Everything that a palletizing robot lifts hangs from this one disc, between the last gearbox and the gripper. Production is 400 a year.

Measured from the gearbox's output face, on its axis:
- Gearbox: centring recess 90 mm, 4.1 mm deep; bore 70 mm; eleven M8 threads for 10.9 screws, 16 mm deep, on a 140 mm circle at 30° steps. The twelfth place, at 15°, is free.
- A cable tube of 60 mm bore stands in the gearbox. Its collar, 82.05 mm across and 6 mm thick, is pressed into this part.
- Tool side after ISO 9409-1, but with its own threads and pin and no inside centring: outside centring 160 mm, twelve M12 threads on a 125 mm circle from 0°, one 10 mm pin at 15° on that circle. The face must be flat, with nothing proud but the pin.
- The tool face lies at most 20 mm from the gearbox.
- Load 180 kg; torque about the axis up to 2,450 N m.
- Salt dust; tools are changed now and then.

Two screw patterns share one small disc, and the M12 threads must survive tool changes. That calls for a strong steel, 42CrMo4, turned in one piece, drilled in a jig and blackened.

The disc is 18 mm thick, so each M12 has 1.5 diameters of thread. An 89.96 mm spigot, 4 mm high, centres it in the gearbox. The tube's collar sits in an 82 mm counterbore in that spigot, because it cannot pass the gearbox's 70 mm bore.

The eleven M8 heads are sunk 9 mm deep, 1 mm below the tool face. Their 14 mm counterbores stand between the M12 holes, with nearly 6 mm of metal to each and 3 mm to the rim. The pin takes the free twelfth place.

Friction carries the torque: 11 screws × 26 kN × 0.15 × 0.07 m = 3.0 kN m, dry, against 2.45. The joint must therefore be assembled free of oil. Blackening alone does not keep the rim from rusting in salt dust, so the rim is waxed once the screws of gearbox and tool are tight, again after each tool change, and at least once a year. Put on sooner, the wax could get between the faces and cost friction.

CAD program (build123d, mm):

```python
"""Tool flange. z = 0 is the tool face; z runs toward the gearbox, whose output face is at z = 18."""

import math
from collections import namedtuple
from build123d import *

PILOT_PLAY = 0.04
LEAD_IN = 0.5
PITCH = {3: 0.5, 4: 0.7, 5: 0.8, 6: 1, 8: 1.25, 10: 1.5, 12: 1.75, 16: 2, 24: 3}
CLEAR = {3: 3.4, 4: 4.5, 5: 5.5, 6: 6.6, 8: 9, 10: 11, 12: 13.5, 16: 17.5, 24: 26}
Reducer = namedtuple("Reducer", "od body race hub bore length flange crank pinion offset screws thread groups ratio kg")
REDUCER = {
    1: Reducer(470, 410, 376, 336, 112, 112, (24, 54), 122, 22, 168, (20, 12, 222), 16, {145: (-21, -7, 7, 21), 110: (-10, 10)}, 220, 112),
    2: Reducer(396, 316, 284, 250, 0, 130, (25, 55), 72, 24, 0, (24, 12, 184), 16, {105: (-21, -7, 7, 21), 74: (-10, 10)}, 235, 84),
    3: Reducer(326, 280, 252, 222, 0, 120, (30, 55), 64, 22, 0, (18, 12, 152), 12, {98: (-42, -28, -14, 0, 14, 28, 42), 73: (-18, 0, 18)}, 220, 57),
    5: Reducer(238, 190, 172, 152, 0, 78, (18, 40), 44, 14, 0, (12, 8, 107), 12, {61: (-18.5, 0, 18.5), 42: (0,)}, 145, 18),
    6: Reducer(256, 206, 186, 164, 70, 66, (-6, 47), 61, 14, 96, (12, 8, 116), 8, {70: (-45, -15, 15, 45)}, 100, 20),
}
LINER_BORE = 60
LINER_COLLAR = 82
COLLAR = 6
FLANGE_OD, FLANGE_CIRCLE, FLANGE_THICK, FLANGE_PIN = 160, 125, 18, 10  # ISO 9409-1-125, with twelve M12
Drilling = namedtuple("Drilling", "at way d depth kind pitch")
HERE = Location()
CUT = Mode.SUBTRACT
SINK = {CLEAR[6]: 13.6, 24: 36}  # the countersink of each hole that has one


def polar(radius, angle, centre=(0, 0)):
    return centre[0] + radius * math.cos(math.radians(angle)), centre[1] + radius * math.sin(math.radians(angle))


def circle_of(count, radius, start=0, centre=(0, 0)):
    return [polar(radius, start + 360 * k / count, centre) for k in range(count)]


def outline(corners):
    """A flat face through corners (x, y) or (x, y, radius)."""
    if sum(a[0] * b[1] - a[1] * b[0] for a, b in zip(corners, [*corners[1:], corners[0]])) < 0:
        corners = corners[::-1]
    points, ends, edges = [Vector(c[0], c[1]) for c in corners], [], []
    for k, (corner, point) in enumerate(zip(corners, points)):
        start = end = point
        if len(corner) > 2 and corner[2]:
            back, on = (points[k - 1] - point).normalized(), (points[(k + 1) % len(points)] - point).normalized()
            half, radius = math.radians(back.get_angle(on)) / 2, corner[2]
            start, end = (point + way * (radius / math.tan(half)) for way in (back, on))
            edges.append(Edge.make_three_point_arc(start, point + (back + on).normalized() * (radius / math.sin(half) - radius), end))
        ends.append((start, end))
    edges += [Edge.make_line(ends[k - 1][1], start) for k, (start, _) in enumerate(ends) if (ends[k - 1][1] - start).length > 1e-6]
    face = Face(Wire(edges))
    return face if face.normal_at().Z > 0 else -face


def half_section(profile):
    """The face of corners (radius, z), ready to revolve about z."""
    return Plane.XZ * outline(profile)


def turned(profile, frame=HERE, mode=Mode.ADD):
    revolve(frame * half_section(profile), Axis.Z.located(frame), mode=mode)


def holes(points, z0, z1, d, kind="drill", frame=HERE, pitch=0):
    """Holes from z0 to z1. kind: drill, sunk, ream, tap, or flat for a counterbore or spot face."""
    way = Plane(frame).z_dir * math.copysign(1, z1 - z0)
    pitch = (pitch or PITCH[d]) if kind == "tap" else 0
    return [Drilling((frame * Pos(x, y, z0)).position, way, d, abs(z1 - z0), kind, pitch) for x, y in points]


def pilot_of(hole):
    """Diameter and depth of the drill that opens a hole."""
    if hole.kind == "tap":
        return round(hole.d - hole.pitch + 0.001, 1), hole.depth + 2.5 * hole.pitch
    if hole.kind == "ream":
        return (hole.d - 0.2 if hole.d <= 13 else math.ceil(hole.d * 2 - 1.15) / 2), hole.depth
    return hole.d, hole.depth


def drill(table):
    """Cuts a table of holes, with the points that the drills leave."""
    for flat in (True, False):
        tools = []
        for hole in (h for h in table if (h.kind == "flat") == flat):
            d, depth = pilot_of(hole)
            mouth = [(SINK[d] / 2, -3), (SINK[d] / 2, 0), (d / 2, (SINK[d] - d) / 2)] if hole.kind == "sunk" else [(hole.d / 2, -3)]
            profile = [(0, -3), *mouth, (hole.d / 2, hole.depth)]
            profile += [(d / 2, hole.depth), (d / 2, depth)] if hole.kind == "tap" else [(d / 2, depth)] * (d < hole.d)
            profile += [(0, depth if flat else depth + 0.3 * d)]
            tools.append(Plane(hole.at, z_dir=hole.way) * Solid.revolve(half_section(profile), 360, Axis.Z))
        if tools:
            add(tools, mode=CUT)


def output_points(axis, centre=(0, 0)):
    points = [polar(radius, post + angle, centre) for post in (0, 120, 240) for radius, angles in REDUCER[axis].groups.items() for angle in angles]
    return points[:2] + points[3:] if axis == 6 else points  # the tool flange's pin takes the place of one screw


# Blackened, and fitted free of oil; the rim is waxed once gearbox and tool are screwed tight
FLANGE_SPIGOT, FLANGE_TOP = 90, FLANGE_THICK + 4
TOOL_FLANGE = ((LINER_BORE / 2 + 1, 0), (FLANGE_OD / 2 - 1, 0), ((FLANGE_OD - PILOT_PLAY) / 2, 1), ((FLANGE_OD - PILOT_PLAY) / 2, FLANGE_THICK),
               ((FLANGE_SPIGOT - PILOT_PLAY) / 2, FLANGE_THICK), ((FLANGE_SPIGOT - PILOT_PLAY) / 2, FLANGE_TOP - LEAD_IN), (FLANGE_SPIGOT / 2 - LEAD_IN, FLANGE_TOP),
               (LINER_COLLAR / 2, FLANGE_TOP), (LINER_COLLAR / 2, FLANGE_TOP - COLLAR), (LINER_BORE / 2, FLANGE_TOP - COLLAR), (LINER_BORE / 2, 1))
TOOL_PIN = polar(FLANGE_CIRCLE / 2, 15)
TOOL_FLANGE_HOLES = {
    "tool": holes(circle_of(12, FLANGE_CIRCLE / 2), 0, FLANGE_THICK + 4, 12, "tap"),
    "output": holes(output_points(6), 0, FLANGE_THICK + 1, CLEAR[8]),
    "output seat": holes(output_points(6), 0, 9, 14, "flat"),
    "pin": holes([TOOL_PIN], 0, 11, FLANGE_PIN, "ream"),
}

with BuildPart() as flange:
    turned(TOOL_FLANGE)
    drill(sum(TOOL_FLANGE_HOLES.values(), []))

result = flange.part
```
